We need the stator core for the motor of a high-speed vacuum pump: 500 W at 33,000 rpm, which is 500 / 3,456 = 0.145 N m.

Its rotor is a two-pole ring magnet, 38.2 mm across and 26 mm long, on a levitated shaft that can move 0.2 mm sideways before it lands. The winding has three phases, wound with two 0.71 mm strands side by side, and its end turns reach 68 mm diameter.

The core slides into a 90 mm bore in an aluminium column. Two rings 24 mm apart hold it by its rim, outside 82 mm diameter. An M3 set screw at 45° projects 1.3 mm into the bore and takes the torque. Magnetic bearings above the motor send eight AWG 30 leads down at 90° and eight AWG 24 leads at 180°; both bundles must get past the core.

It is potted and stands in rough vacuum. Annual quantity is 400.

At 33,000 rpm a two-pole magnet takes the field through 550 cycles a second, so the core is built from 0.2 mm electrical steel, laser-cut and bonded, to limit eddy-current heat. The bore is 40 mm, 0.9 mm clear of the magnet, and is ground after potting.

Twelve slots give two for each pole and phase. They are 10 mm deep behind 2 mm mouths, which pass the two 0.71 mm strands. The teeth are 5 mm wide.

The leads from above go through 4.5 mm holes on a 75 mm circle, between the end turns and the rings that hold the rim. There are four such holes, two of them used. They leave 8.5 mm of the 13 mm back iron. There the flux density is 20 / 8.5 = 2.4 times that in the gap, close to the teeth's 10.5 / 5 = 2.1, so neither chokes the other.

A notch 3.5 mm wide takes the set screw. The torque loads it with only about 3 N.

The model, in FreeCAD:

```python
"""Motor core."""

import FreeCAD as App
import Part
from FreeCAD import Vector

CLEAR = {3: 3.4, 4: 4.5, 5: 5.5, 6: 6.6, 8: 9, 12: 14}
CORE_R = 45
POLE_R = 20
CORE_PLAY = 0.02
KEY_ANGLE = 45
KEY_W = 3.5
KEY_DEPTH = 1.3
MOTOR_H = 24
MOTOR_SLOTS = 12
MOTOR_TOOTH = 5
SLOT_R = (22, 32)
WIRE_HOLES = (37.5, 4, 0)

AXIS = Vector(0, 0, 1)


def radial_box(radius, length, width):
    """Box of the core's height, centred on the x axis at the radius."""
    return Part.makeBox(length, width, MOTOR_H, Vector(radius - length / 2, -width / 2, 0))


def polar(shape, count, start=0):
    """Copies of the shape, evenly spaced about the z axis."""
    return [shape.rotated(Vector(), AXIS, start + i * 360 / count) for i in range(count)]


def core_disc(stock):
    disc = Part.makeCylinder(CORE_R - CORE_PLAY + stock, MOTOR_H)
    disc = disc.cut(radial_box(CORE_R, 2 * KEY_DEPTH, KEY_W))
    # the keyway is cut on the x axis, then turned to its angle
    return disc.rotated(Vector(), AXIS, KEY_ANGLE)


def motor_slots(liner=0):
    slots = Part.makeCylinder(SLOT_R[1] - liner, MOTOR_H)
    slots = slots.cut(Part.makeCylinder(SLOT_R[0] + liner, MOTOR_H))
    tooth = radial_box(SLOT_R[1], SLOT_R[1], MOTOR_TOOTH + 2 * liner)
    return slots.cut(polar(tooth, MOTOR_SLOTS))


stock = 0

# bore with the slot openings, turned to lie between the teeth
bore = Part.makeCylinder(POLE_R - stock, MOTOR_H)
bore = bore.fuse(polar(radial_box(SLOT_R[0], 6, 2), MOTOR_SLOTS))
bore = bore.rotated(Vector(), AXIS, 180 / MOTOR_SLOTS)

wire_r, wire_count, wire_start = WIRE_HOLES
wire_hole = Part.makeCylinder(CLEAR[4] / 2, MOTOR_H, Vector(wire_r, 0, 0))

core = core_disc(stock)
core = core.cut(motor_slots())
core = core.cut(bore)
core = core.cut(polar(wire_hole, wire_count, wire_start))

result = core.removeSplitter()
Part.show(result)
```
